The servo needs a type label on its roof. The black nylon cover has a flat recess for it, 6.6 x 10.4 mm and 0.15 deep, with 0.85 corner radii. The label is put on by hand at the end of the line and has to stay put through handling, dust and a little grease from fingers. Nothing presses on it in use, but it shouldn't catch when the servo slides into an airframe. We need 200,000 a year.

Self-adhesive metallised PET film suits this: it takes fine print, and grease doesn't soften it as it would paper. A steel-rule die cuts it from the roll.

The label is 6.1 x 9.9 mm, which leaves 0.25 all round in the recess. That is enough to place it by hand without an edge riding up the wall. At 0.1 thick it lies 0.05 below the roof, so nothing catches it. The 0.6 corner radii follow those of the recess at the same margin and leave no sharp corner to lift.

The model, in FreeCAD:

```python
"""Label."""

import FreeCAD as App
import Part
from FreeCAD import Vector

LABEL_L = 6.1
LABEL_W = 9.9
LABEL_R = 0.6
LABEL_T = 0.1

label = Part.makeBox(LABEL_L, LABEL_W, LABEL_T, Vector(-LABEL_L / 2, -LABEL_W / 2, 0))
corners = [
    e for e in label.Edges
    if abs(e.Vertexes[0].Z - e.Vertexes[-1].Z) > LABEL_T / 2
]
label = label.makeFillet(LABEL_R, corners)

result = label
Part.show(result)
```
